This is the left side of a dispensing robot's base frame. Heights are from the bench; distances run from the upright's front face, rearward positive.

- Room: between the floor sheet at 16.5 mm and the deck sheet at 133.5 mm, from -458 to the rear panel at 123.5.
- Upright, on the outer face: four M6 screws at 15 and 65, heights 35 and 115; 4 mm dowels at 40, same heights. The screws enter 8 mm.
- Cross members, on the inner face: centred at -330 and -15, height 60; M6 threads 12 mm either side, dowel in the middle.
- Rear panel: two M4 screws, 4.5 mm inside the outer face, heights 40 and 110.
- Feet with M6 studs 40 mm inside the outer face, at -400 and 90; M4 floor screws 20 mm inside, at -370, -225, -80 and 65, and one more for the shell's lip at -429; M3 deck-lid screws 14.5 mm inside, at -362.5 and 17.5.
- The shell's front slopes back above height 88, 40 degrees from the vertical, and steps in 19 mm below 46. The stepped-in face carries the teach pendant's socket: 32.5 to 63.5 mm inside the outer face, heights 20 to 32, reaching back to -429.
- Cables pass into the upright through a 52 x 20 mm opening at 40, height 92.
- Side load: 125 N at the beam, height 463.
- 200 a year.

Every neighbour meets this part on a long flat face, so a channel section suits it. At this length and volume a simple extrusion die in 6063 avoids milling the channel from bar.

The web is 9 mm thick because the upright's M6 screws need thread in it: they engage 8 mm. An outward beam load acts 428 mm above the lower row of screws, so 125 x 428 / 80 = 669 N pulls on the upper row, or 334 N a screw. The cross members' screws are countersunk from outside, which keeps the face flat for the upright.

The lower flange is 50 mm wide to reach the feet; the upper needs only 20 mm to carry the deck and the lid screws. Both are 6 mm thick. After sawing, the front end is milled to the shell's profile with 0.2 mm clearance, and the lower flange is cut back at the front corner. The cable opening has round ends. The finish is powder coat, with the threads and dowel holes masked: the slip holes leave the dowels only 0.03 mm of play, which the coat would close.

The part in CadQuery (millimetres):

```python
"""Left side member. x = 0 is the robot's middle, so the outer face is x = -235; y = 0 is the upright's front face and z = 0 the bench."""

import math
import cadquery as cq

BOTH = (-1, 1)
SHEET = 1.52
BEND_R = 1.5
M4_PITCH = 0.7
M6_CLEAR = 6.6
DOWEL_TIGHT, DOWEL_SLIP = 3.98, 4.03
HALF_W, FRONT_Y, REAR_Y = 235, -460, 125
FOOT_H = 15
DECK_Z = 135
NOSE_Z, STEP_Z, PLINTH_Y = 88, 46, -441
PANEL_LEAN = 40
FLOOR_Z, BACK_Y = FOOT_H + SHEET, REAR_Y - SHEET
SIDE_WEB, SIDE_FLANGE, SIDE_TOP_W, SIDE_FOOT_W = 9, 6, 20, 50
CROSS_H = 20
CROSS_Y = (-330, -15)
CROSS_BOLTS = 12
FEET = [(-195, y) for y in (-400, 90)]
TRAY_SCREWS = [(-215, y) for y in (-370, -225, -80, 65)]
LIP_SCREWS = [(-215, PLINTH_Y + 12)]
REAR_END_SCREWS = [(-(HALF_W - SIDE_WEB / 2), z) for z in (40, 110)]
LID_Y = sum(CROSS_Y) / 2
LID_SCREW_X = 226 - 5.5
LID_SCREW_PITCH = 380
PLINTH_ROOM = (204, -416)
MODULE_BACK = -57
BED_Z = 127
UPRIGHT_D = 80
UPRIGHT_BOLT_Z = (35, 115)
UPRIGHT_BOLTS = [(z, y) for y in (15, 65) for z in UPRIGHT_BOLT_Z]
UPRIGHT_DOWELS = [(z, UPRIGHT_D / 2) for z in UPRIGHT_BOLT_Z]
LOW_WAY = (40, 92)
LOW_WAY_SIZE = (52, 20)
CROSS_Z = BED_Z + MODULE_BACK - CROSS_H / 2
LID_THREADS = [(-LID_SCREW_X, LID_Y + s * LID_SCREW_PITCH / 2) for s in BOTH]


def prism(workplane, corners, depth):
    """An extruded polygon whose corners (u, v, radius) are rounded where they have a radius."""
    body = workplane.polyline([(u, v) for u, v, _ in corners]).close().extrude(depth)
    for u, v, radius in corners:
        if radius:
            middle = workplane.plane.toWorldCoords((u, v, depth / 2)).toTuple()
            body = body.edges(cq.selectors.NearestToPointSelector(middle)).fillet(radius)
    return body


def side_section():
    """The channel's section as (x, z), its web outward."""
    top, web = DECK_Z - SHEET, HALF_W - SIDE_WEB
    return [
        (-HALF_W, FLOOR_Z, 0),
        (-HALF_W, top, 0),
        (-(HALF_W - SIDE_TOP_W), top, 0),
        (-(HALF_W - SIDE_TOP_W), top - SIDE_FLANGE, 1),
        (-web, top - SIDE_FLANGE, 3),
        (-web, FLOOR_Z + SIDE_FLANGE, 3),
        (-(HALF_W - SIDE_FOOT_W), FLOOR_Z + SIDE_FLANGE, 1),
        (-(HALF_W - SIDE_FOOT_W), FLOOR_Z, 0),
    ]


def side_nose():
    """The side member's front end as (y, z), just inside the shell."""
    gap = SHEET + 0.2
    lean = math.radians(PANEL_LEAN)
    front, plinth, step = FRONT_Y + gap, PLINTH_Y + gap, STEP_Z + gap
    nose_z = NOSE_Z - gap * math.tan(lean / 2)
    start_z = DECK_Z - gap + 3
    return [
        (front + (start_z - nose_z) * math.tan(lean), start_z, 0),
        (front, nose_z, 2),
        (front, step, 2),
        (plinth, step, BEND_R + gap),
        (plinth, FLOOR_Z + 2, 0),
        (plinth + 5, FLOOR_Z - 3, 0),
    ]


nose = side_nose()
front_waste = [*nose, (FRONT_Y - 10, nose[-1][1], 0), (FRONT_Y - 10, nose[0][1], 0)]

# Local coordinates on the outer face are (z, y)
outer = cq.Workplane("ZY", origin=(-HALF_W, 0, 0))
top = cq.Workplane("XY", origin=(0, 0, DECK_Z - SHEET))
floor = cq.Workplane("XY", origin=(0, 0, FLOOR_Z))
back = cq.Workplane("XZ", origin=(0, BACK_Y, 0))

member = prism(cq.Workplane("XZ", origin=(0, BACK_Y, 0)), side_section(), BACK_Y - FRONT_Y)
member = member.cut(prism(cq.Workplane("YZ", origin=(-HALF_W, 0, 0)), front_waste, 2 * HALF_W))

# Web: cross members, upright
member = (
    member.copyWorkplane(outer)
    .pushPoints([(CROSS_Z, y + s * CROSS_BOLTS) for y in CROSS_Y for s in BOTH])
    .cskHole(M6_CLEAR, 2.24 * 6, 90, SIDE_WEB)
    .copyWorkplane(outer)
    .pushPoints([(CROSS_Z, y) for y in CROSS_Y])
    .hole(DOWEL_SLIP, SIDE_WEB)
    .copyWorkplane(outer)
    .pushPoints(UPRIGHT_BOLTS)
    .hole(6, SIDE_WEB)
    .copyWorkplane(outer)
    .pushPoints(UPRIGHT_DOWELS)
    .cskHole(DOWEL_TIGHT, DOWEL_TIGHT + 2 * 0.3, 90, SIDE_WEB)
)

# Flanges: lid, tray and feet
member = (
    member.copyWorkplane(top)
    .pushPoints(LID_THREADS)
    .hole(3, SIDE_FLANGE)
    .copyWorkplane(floor)
    .pushPoints(TRAY_SCREWS + LIP_SCREWS)
    .circle(4 / 2)
    .cutBlind(SIDE_FLANGE)
    .copyWorkplane(floor)
    .pushPoints(FEET)
    .circle(6 / 2)
    .cutBlind(SIDE_FLANGE)
)

# Blind threads in the rear end, drilled three pitches deeper
member = (
    member.copyWorkplane(back)
    .pushPoints(REAR_END_SCREWS)
    .circle(4 / 2)
    .cutBlind(8)
    .copyWorkplane(back)
    .pushPoints(REAR_END_SCREWS)
    .circle((4 - M4_PITCH) / 2)
    .cutBlind(8 + 3 * M4_PITCH)
)

# The lower flange is cut back behind the pendant's socket
member = member.cut(
    cq.Workplane("XY")
    .box(PLINTH_ROOM[0], PLINTH_ROOM[1] - FRONT_Y, DECK_Z - FOOT_H, centered=False)
    .translate((-PLINTH_ROOM[0], FRONT_Y, FOOT_H))
)

member = (
    member.copyWorkplane(outer)
    .pushPoints([(LOW_WAY[1], LOW_WAY[0])])
    .slot2D(*LOW_WAY_SIZE, 90)
    .cutBlind(-SIDE_WEB)
)

result = member
```
